- Brings torque from a belt pulley at the rear of a robot's forearm to a reducer at its front. Another shaft, 25 mm in diameter, turns inside it at its own speed.
- Datum: the mouth of the reducer's input; distances run to the rear.
- Reducer input: bore 35 mm, 32 mm deep, then a step to 28 mm. It locates the tube. Key 3×3×10 centred 18 mm inside the mouth.
- Rear ball bearing: bore 35 mm, from 376 to 386 mm; its outer ring floats.
- Pulley: bore 35 mm, from 386 to 411.5 mm; the same key centred at 394 mm.
- A set screw presses on each key and holds the joint lengthwise: M5 in the reducer's input, M4 in the pulley.
- Peak torque 4.5 N m, up to 3,700 rpm.
- 40 a year.

The torque is small, so the neighbours' bores set the sizes. I start from drawn tube, 37 mm outside and 29 mm inside. Only the ends are turned; the long middle stays as drawn.

The 29 mm bore clears the inner shaft by 2 mm all round. The 37 mm outside leaves a 1 mm shoulder for the rear bearing.

Only the bearing's seat is a full 35 mm. Both end journals are 34.96 mm, so bearing and pulley slide on easily. At the front the shoulder stops 2 mm short of the reducer's mouth, and the tube's end bottoms first. Total length is 443.5 mm.

The key seats are the thin spots, with 1.2 mm of wall left. At 4.5 N m a key pushes sideways with only about 260 N. The M5 set screw presses it down harder, with about 4 kN when tightened to 4 N m. Round the key that shears 23 × 1.2 mm of wall at about 145 MPa, which this steel bears. I choose 42CrMo4 for margin there.

The model, in CadQuery:

```python
"""Roll tube. Its axis is z, with the front at +z; the mouth of the reducer's input lies at z = 268."""

import cadquery as cq

PLAY = 0.04

KEY_W = 3
KEY_L = 10
KEY_SEAT = 1.8

BEARING_W = 10  # 6907
R4_SPIGOT_L = 16
TUBE4_D = 35
COLLAR_L = 24
TUBE4_IN = 32
R4_SET_Z = -R4_SPIGOT_L - 6
PULLEY_W = 12
PULLEY_RIM = 1.5
PULLEY_HUB_L = 12
PULLEY_SCREW_Z = 8
PULLEY_LENGTH = PULLEY_HUB_L + PULLEY_RIM + PULLEY_W

BULKHEAD_X = (-118, -102)
ROLL_PORT_X = BULKHEAD_X[0] - PULLEY_SCREW_Z  # for the key of the roll pulley's set screw
A4_FACE_X = 308


def journal(d, z0, z1):
    """A diameter with a lead-in at both ends."""
    return [(d / 2 - 0.4, z0), (d / 2, z0 + 0.4), (d / 2, z1 - 0.4), (d / 2 - 0.4, z1)]


TUBE4_X = (BULKHEAD_X[0] - PULLEY_LENGTH, A4_FACE_X - R4_SPIGOT_L - COLLAR_L + TUBE4_IN)
TUBE4_SHOULDERS = (BULKHEAD_X[0] + BEARING_W, TUBE4_X[1] - TUBE4_IN - 2)
TUBE4_ENDS = journal(TUBE4_D - PLAY, *TUBE4_X)

outside = [
    *TUBE4_ENDS[:2],
    (TUBE4_ENDS[1][0], BULKHEAD_X[0] - 1),
    (TUBE4_D / 2, BULKHEAD_X[0]),
    (TUBE4_D / 2, TUBE4_SHOULDERS[0]),
    *((18.5, x) for x in TUBE4_SHOULDERS),
    (TUBE4_ENDS[2][0], TUBE4_SHOULDERS[1]),
    *TUBE4_ENDS[2:],
]
inside = [(14.5, TUBE4_X[0]), (14.5, TUBE4_X[1])]

tube = (
    cq.Workplane("XZ")
    .polyline(outside + inside[::-1])
    .close()
    .revolve(360, (0, 0, 0), (0, 1, 0))
)

keys = (
    cq.Workplane("YZ", origin=(TUBE4_D / 2 - KEY_SEAT, 0, 0))
    .pushPoints([(0, ROLL_PORT_X), (0, A4_FACE_X + R4_SET_Z)])
    .slot2D(KEY_L, KEY_W, 90)
    .extrude(KEY_W)
)

result = tube.cut(keys)
```
